The robot's column tells the safety circuit that it is raised by moving a target past an inductive M12 switch. I need that target.

It sits on the flat aluminium side of the moving column, whose wall is 4 mm thick there. Take the switch's axis, with the column raised, as the datum. The switch faces the column, its end 6 mm from the wall; it is 12 mm across and reads steel up to 4 mm away.

The signal must stay on while the column drops at least 180 mm, and be gone by 230. It must also stay on if the column overruns upward by 56 mm. The column moves at up to 3 m/s in a hall with oil mist. A bracket passes this stretch of wall, 15 mm off it; nothing else comes nearer within 20 mm of the axis to either side. 300 a year.

An inductive switch reads steel best, so the target is a flat strip of S235, laser-cut and powder-coated. At 3 mm thick it leaves a 3 mm gap to the switch, inside its 4 mm range.

When the column drops, the target drops with it, so its upper part sets how long the signal lasts. It reaches 200 mm above the switch's axis. Below the axis it reaches 65 mm. That makes 265 mm in all, by 36 mm wide.

The overrun sets the lower end. After 56 mm, 9 mm of the strip is left below the axis, where the switch's face reaches 6 mm. A strip that ended 60 mm below the axis would have only 4 mm left there, so 2 mm of the face would be bare and the signal might drop out.

Two M4 button screws hold it to tapped holes in the column's wall, 15 mm from the strip's upper end and 20 mm from its lower end. Their heads stand 2.2 mm proud in a 3 mm gap. I put the holes 11 mm off the centre line, so that the heads pass beside the switch's face.

The part in build123d (millimetres):

```python
"""Switch flag. z is up; with the column raised, the switch's axis lies at x = 0, z = 520. The column's wall is y = 0, and the switch is on the +y side."""

import math
from dataclasses import dataclass, field, replace
from itertools import product as every
from build123d import *

EX = Vector(1, 0, 0)
EY = Vector(0, 1, 0)
ARM_Y = 3745
UP_SWITCH = (468, 520)
FLAG_Z = (455, 720)  # the lower end still covers the switch's face after an overrun of 56
FLAG_W = 36
FLAG_T = 3
SLIDE_W = 150
PITCH = {3: 0.5, 4: 0.7, 5: 0.8, 6: 1, 8: 1.25, 10: 1.5, 12: 1.75, 16: 2}
CLEARANCE = {3: 3.4, 4: 4.5, 5: 5.5, 6: 6.6, 8: 9, 10: 11, 12: 13.5}
COUNTERBORE = {4: 8, 5: 10, 6: 11, 8: 14, 10: 18, 12: 20}
CLINCH = {4: (5.4, 7.9, 2), 5: (6.4, 8.7, 2), 6: (8.7, 11, 4)}  # shank, body, height
CAP, BUTTON, HEX = "ISO4762", "ISO7380", "ISO4017"
SCREW_KINDS = {CAP: "Cap screw", BUTTON: "Button screw", HEX: "Hexagon bolt"}
HERE = Location()


def about(middle, half):
    return middle - half, middle + half


def facing(way, xs, ys, zs):
    """A place at each combination of the coordinates, with its z along way."""
    return [Plane(p, z_dir=way).location for p in every(*(v if isinstance(v, (tuple, list, range)) else [v] for v in (xs, ys, zs)))]


def within(frame, places):
    return [frame.inverse() * p for p in places]


def point(place):
    return [round(v, 3) for v in place.position]


def rod(d, start, end, places=(HERE,), mode=Mode.ADD):
    with Locations(*[p * Pos(0, 0, (start + end) / 2) for p in places]):
        Cylinder(d / 2, abs(end - start), mode=mode)


def hole(d, start, end, places=(HERE,)):
    rod(d, start, end, places, Mode.SUBTRACT)


def outline(*corners):
    """A polygon through (u, v) or (u, v, corner radius)."""
    with BuildSketch() as sketch:
        Polygon(*[c[:2] for c in corners], align=None)
        for u, v, r in (c for c in corners if len(c) > 2):
            fillet(sketch.vertices().sort_by_distance((u, v, 0))[0], r)
    return sketch.sketch


def rounded(us, vs, r):
    return outline((us[0], vs[0], r), (us[1], vs[0], r), (us[1], vs[1], r), (us[0], vs[1], r))


def prism(sketch, plane, start, end, mode=Mode.ADD):
    """The sketch on that plane, extruded from start to end along its normal."""
    extrude(plane.offset(start) * sketch, end - start, dir=plane.z_dir, mode=mode)


@dataclass
class Bolts:
    """Screws of one size. Each place lies on the face of the tapped piece, with z toward the head."""

    d: int
    length: int
    grip: float
    at: list
    standard: str = CAP
    copies: list = field(default_factory=list)

    @property
    def name(self):
        return f"{SCREW_KINDS[self.standard]} M{self.d}x{self.length}"

    def on(self, *frames):
        return replace(self, at=[f * p for f in frames for p in self.at])

    def clear(self, frame=HERE, thick=None, start=0, play=0):
        """Clearance holes, counterbored where the piece is thicker than the grip."""
        places, thick = within(frame, self.at), thick or self.grip
        hole(CLEARANCE[self.d] + play, start, thick, places)
        if thick > self.grip:
            hole(COUNTERBORE[self.d], self.grip, thick, places)

    def tap(self, frame=HERE, through=None, start=0):
        """Tapped holes: through a wall, or blind with room for the tap."""
        places, pitch = within(frame, self.at), PITCH[self.d]
        depth = through or math.ceil(self.length - self.grip + 1.5 * pitch)
        hole(self.d, -start, -start - depth, places)
        if not through:
            hole(round(self.d - pitch, 1), -depth, -depth - math.ceil(2 * pitch), places)

    def clinch(self, frame, thick):
        """Holes for clinch nuts, in sheet that is too thin to tap."""
        hole(CLINCH[self.d][0], -thick, 0, within(frame, self.at))

    def threads(self, depth, frame=HERE):
        return [thread(self.d, p, -depth) for p in within(frame, self.at)]


def thread(d, place, length, male=False, pitch=None):
    return {"male": male, "d": d, "pitch": pitch or PITCH[d], "from": point(place), "to": point(place * Pos(0, 0, length))}


FLAG = Pos(UP_SWITCH[0], ARM_Y + SLIDE_W / 2, 0)
FLAG_BOLTS = Bolts(4, 8, FLAG_T, facing(EY, 7 - FLAG_W / 2, 0, (FLAG_Z[0] + 20, FLAG_Z[1] - 15)), BUTTON).on(FLAG)
ACROSS_Y = Plane((0, 0, 0), x_dir=EX, z_dir=-EY)  # sketches in x and z; the normal points to -y

with BuildPart() as flag:
    prism(rounded(about(0, FLAG_W / 2), FLAG_Z, 3), ACROSS_Y, -FLAG_T, 0)
    FLAG_BOLTS.clear(FLAG)

result = flag.part
```
